Four guide posts, 2,400 a year, let the glass pane of an oven door float toward and away from the chamber. Each stands on the inside of the door's steel sheet, whose outside is in full view, and passes through a 9 mm hole in a holder's ear, 5 mm thick; measured from the sheet, the ear lies between 12 and 17 mm at rest, may come back 1.5 mm, and must be stopped when its far face reaches 19 mm. A spring of 10.2 mm inside diameter surrounds the post and pushes the ear off the sheet with 40 N, an inner skin closes the space 25 mm from the sheet, and at worst one post carries the whole 2.4 kg of glass sideways, in warm room air.

Each post is a guide, a spring core and an end stop in one. It is turned from 8 mm 304 bar, which needs no coating: paint would rub off as the ear slides. The foot is stud welded, so no screw head shows on the door's face.

Its length of 19 mm sets the travel. A 12 mm washer screwed to the end is too wide for the ear's 9 mm hole and stops it there. With the washer, a lock washer and an M4 screw head the stack is 19 + 1 + 0.9 + 3.1 = 24 mm high, 1 mm below the inner skin.

The M4 thread is 10 mm deep in a 13 mm hole, which leaves 6 mm solid above the weld. At 8 mm the post clears the spring by 1.1 mm all round. With all the glass on one post and the ear fully out, the foot sees 24 x 16.5/(π x 8³/32) = 8 MPa.

The model, in OpenSCAD:

```openscad
// Pane post.

$fn = 96;
eps = 0.01;

PITCH = 0.7;  // M4
DOOR_SHEET = 1.5;
PANE_DEEP = 21;  // from the door's face to the sealing face
PANE_FLOAT = [-2, 1.5];
HOLDER_EAR = [2.5, 7.5];
POST_D = 8;
POST_THREAD = 10;
POST_DRILLED = 13;
DOOR_ROOM = PANE_DEEP - DOOR_SHEET;
POST_L = DOOR_ROOM - HOLDER_EAR[0] - PANE_FLOAT[0];
CHAMFER = 0.4;

// rod along z, chamfered at its top
module rod(d, length, c) {
    rotate_extrude()
        polygon([
            [0, 0],
            [d / 2, 0],
            [d / 2, length - c],
            [d / 2 - c, length],
            [0, length]
        ]);
}

// bore from z0 up, open at z1
module bore(d, z0, z1) {
    translate([0, 0, z0])
        cylinder(d = d, h = z1 - z0 + eps);
}

module post(length) {
    difference() {
        rod(POST_D, length, CHAMFER);
        bore(4 - PITCH, length - POST_DRILLED, length);
        bore(4, length - POST_THREAD, length);
    }
}

post(POST_L);
```
